The hinged steel lid of a benchtop vacuum concentrator is stopped upright by a slotted stay, and this lug carries the stay's pivot screw; 400 are needed a year, for a bench where water and ethanol get spilt. Measured from the face on which the screw's 8 mm shoulder seats, the stay's middle lies 2 mm inboard, an M6 thread runs 10 mm outboard into a lock nut 10 mm across flats, and the lid's side skirt stands 17.5 mm outboard; the lid's top sheet is 10 mm above the pivot axis, meets the skirt in a 1.5 mm inside radius, and leaves room 16 mm ahead of the axis, 44 mm behind it and 8 mm below. A careless 80 N at the open lid's front edge, 318 mm from the hinge, acts against the stay's 35 mm lever, so the stay pulls with 80 x 318 / 35 = 730 N, toward the hinge and 42° away from the top sheet.

The 730 N has to pass from one screw into thin sheet. About 730 x sin 42° = 490 N of it pulls straight off the top sheet, so the lug is a channel: its web and both legs meet the top sheet, and the legs run on to the skirt, which shares the load.

It is laser cut from 2 mm stainless 304, which stands the spills, folded twice, and TIG welded to the lid's top sheet and skirt. The thread bears on the hole with 730 / (6 x 2) = 61 MPa. The stay pulls 3 mm off the web's middle, a twist of 2.2 N m, which the legs resist from 37 mm apart.

The channel is 12 mm high. Only an 18 mm wide tongue goes down to 17 mm, to put metal round the screw and still clear what lies below. The 6.1 mm hole passes the thread but stops the 8 mm shoulder. A 2 x 2 mm notch at the top of each leg's end clears the bend between top sheet and skirt.

CAD program (build123d, mm):

```python
"""Lid lug, drawn with the lid shut.

x runs outboard from the web's outer face, 2 mm outboard of the face on which the screw's shoulder seats;
y runs back toward the hinge from the pivot axis; z runs up from the top sheet's underside, 10 mm above that axis.
"""

from build123d import *

WIDTH = 290
SHEET = 1.5
HEAVY = 2
INNER = WIDTH / 2 - SHEET
STAY_X = 124
PIVOT_DROP = 10
STAY_THREAD = 6
STAY_R = STAY_X + HEAVY / 2
LID_LUG_X = STAY_R + 1 + HEAVY
LUG_LEGS = (-12, 25)
LUG_H = 12
UP = (0, 0, 1)
RIGHT = (1, 0, 0)


def at(x, y, z, way=UP):
    """A place whose z points that way."""
    return Location(Plane((x, y, z), (0, 1, 0) if way[0] else (1, 0, 0), way))


def block(xs, ys, zs):
    """A box between two x, two y and two z."""
    return Solid.make_box(*(abs(b - a) for a, b in (xs, ys, zs)), Plane([min(v) for v in (xs, ys, zs)]))


def folded(plane, corners, start, end, t=SHEET):
    """Sheet folded through these corners of one face, the metal on their left, from start to end along the plane's normal."""
    points = [Vector(p) for p in corners]
    left = [Vector(a.Y - b.Y, b.X - a.X).normalized() for a, b in zip(points, points[1:])]
    pairs = list(zip(left[:1] + left, left + left[-1:]))
    behind = [p + (m + n) * t / (1 + m.dot(n)) for p, (m, n) in zip(points, pairs)]
    with BuildPart() as sheet:
        with BuildSketch(plane.offset(start)) as section:
            Polygon(*points, *behind[::-1], align=None)
            for p, q, (m, n) in list(zip(points, behind, pairs))[1:-1]:
                for corner, radius in zip((p, q) if m.cross(n).Z > 0 else (q, p), (2 * t, t)):
                    fillet(section.vertices().sort_by_distance(corner)[0], radius)
        extrude(amount=end - start, dir=plane.z_dir)
    return sheet.part


def punch(d, places, reach=8):
    """Cuts round holes through the sheet at these places."""
    if places:
        with Locations(*places):
            Cylinder(d / 2, reach, mode=Mode.SUBTRACT)


reach = INNER - LID_LUG_X
drop = PIVOT_DROP

front, back = LUG_LEGS
with BuildPart() as part:
    add(folded(Plane.XY, [(reach, front), (0, front), (0, back), (reach, back)], -LUG_H, 0, HEAVY))
    add(block((-HEAVY, 0), (-9, 9), (-drop - 7, -LUG_H)))
    add(block((reach - 2, reach), (front - HEAVY, back + HEAVY), (-2, 0)), mode=Mode.SUBTRACT)
    punch(STAY_THREAD + 0.1, [at(0, 0, -drop, RIGHT)])

result = part.part
```
